For helical milling, a dividing head's change gears must keep turning its hole plate while the head is set anywhere over 100° of tilt, and this gear, on the tilt axis, links the two at 1:1. Distances run outward from the head's side face: a fixed 19.96 mm stud has a 27 mm shoulder at 7 mm and a 35 mm collar at 47 mm; the driving and driven gears, each with 28 teeth of module 2, lie at 56 mm centres and span 7 to 23 mm. A cast hood leaves 64 mm across up to 25 mm, then 42 mm across to its outer face at 33 mm. The train carries 6 Nm at hand speed among coolant and chips, is oiled by hand, and 400 gears a year are required.

Standing on the tilt axis, the gear stays at 56 mm from both its neighbours at every tilt. With module 2 that distance fixes 28 teeth. I turn the blank from C45 steel, hob the teeth, harden the gear against wear and hone its bore.

The 16 mm face matches the mating gears. The tooth load is 6/0.028 = 214 N, and 214/(16 x 2 x 0.35) = 19 MPa at the root, which is low for this steel.

A 36 mm hub extends the gear to a length of 39.8 mm, so that it fills the stud between shoulder and collar with 0.2 mm of end play and passes through the hood with 3 mm all round. The hub also brings the lubrication outside: a 6 mm radial hole for a ball oiler is centred at 35 mm, 2 mm beyond the hood's face, and leads straight to the 20 mm bore.

The model, in build123d:

```python
"""Idler gear; z = 0 is its toothed end, 7 mm outward from the head's side face, and z runs outward."""

from math import acos, atan2, cos, degrees, pi, radians, sin, tan
from build123d import *

def polar(r, angle, about=(0, 0)):
    return about[0] + r * cos(radians(angle)), about[1] + r * sin(radians(angle))


END_PLAY = 0.2
LEAD_IN = 0.5
MODULE, BACKLASH, SPUR_TEETH, SPUR_FROM, SPUR_W = 2, 0.15, 28, 7, 16
SPUR_TIP = MODULE * (SPUR_TEETH + 2)
STUD_D = 20
IDLER_HUB = 36
IDLER_END = 47
IDLER_OILER = 28
ALONG_X = Rot(0, 90, 0)
CUT = Mode.SUBTRACT


class Turned(BasePartObject):
    """A half section of (diameter, z) corners, revolved about z; a third number chamfers its corner."""

    def __init__(self, *corners, mode=Mode.ADD):
        at, points = [Vector(c[0] / 2, c[1]) for c in corners], []
        for i, corner in enumerate(corners):
            ends = (at[i - 1], at[(i + 1) % len(at)])
            points += [at[i] + (end - at[i]).normalized() * corner[2] for end in ends] if any(corner[2:]) else [at[i]]
        with BuildPart() as solid:
            with BuildSketch(Plane.XZ):
                Polygon(*points, align=None)
            revolve(axis=Axis.Z)
        super().__init__(solid.part, mode=mode)


class Shaft(Turned):
    """Steps of (diameter, z at which it ends) from z = start, with both ends chamfered; the diameters in seats have a lead-in."""

    def __init__(self, start, *steps, bore=0, ends=(0.5, 0.5), seats=(), mode=Mode.ADD):
        starts = [start] + [z for _, z in steps]
        corners = [(d, z) for (d, end), begin in zip(steps, starts) for z in (begin, end)]
        between = [(d, z, LEAD_IN * (round(d) in seats and d == max(e for e, at in corners if at == z))) for d, z in corners[1:-1]]
        super().__init__((bore, start), (*corners[0], ends[0]), *between, (*corners[-1], ends[1]), (bore, starts[-1]), mode=mode)


def bore(d, start, end):
    Shaft(start, (d, end), ends=(0, 0), mode=CUT)


def tooth_gap(module, teeth, helix=0, pressure=20, backlash=BACKLASH, root=None):
    """The involute gap that follows the tooth on +x."""
    r = module * teeth / 2 / cos(radians(helix))
    alpha = atan2(tan(radians(pressure)), cos(radians(helix)))
    base, root, top = r * cos(alpha), root or r - 1.25 * module, r + 1.1 * module

    def half(radius):
        a = acos(min(base / radius, 1))
        return degrees(pi / 2 / teeth + backlash / 2 / r - tan(alpha) + alpha + tan(a) - a)

    low = max(base, root)
    with BuildSketch() as gap:
        with BuildLine():
            for side in (1, -1):
                Spline(*[polar(q, side * half(q)) for q in (low + (top - low) * k / 4 for k in range(5))])
                if root < low:
                    Line(polar(root, side * half(low)), polar(low, side * half(low)))
            for q in (root, top):
                ThreePointArc(polar(q, half(q)), (q, 0), polar(q, -half(q)))
        make_face()
    return gap.face().rotate(Axis.Z, 180 / teeth)


def cut_teeth(module, teeth, start, end, helix=0, backlash=BACKLASH):
    """Hobbed teeth; midway between start and end a tooth stands on +x."""
    gap, long = tooth_gap(module, teeth, helix, backlash=backlash), end - start
    twist = degrees(2 * long * sin(radians(helix)) / module / teeth)
    gap = gap.moved(Pos(0, 0, start) * Rot(0, 0, -twist / 2))
    cutter = Solid.extrude_linear_with_rotation(gap, (0, 0, start), (0, 0, long), twist) if helix else Solid.extrude(gap, (0, 0, long))
    with PolarLocations(0, teeth):
        add(cutter, mode=CUT)


with BuildPart() as idler:
    Shaft(0, (SPUR_TIP, SPUR_W), (IDLER_HUB, IDLER_END - SPUR_FROM - END_PLAY), bore=STUD_D)
    cut_teeth(MODULE, SPUR_TEETH, 0, SPUR_W)
    with Locations(Pos(0, 0, IDLER_OILER) * ALONG_X):
        bore(6, 0, IDLER_HUB)

result = idler.part
```
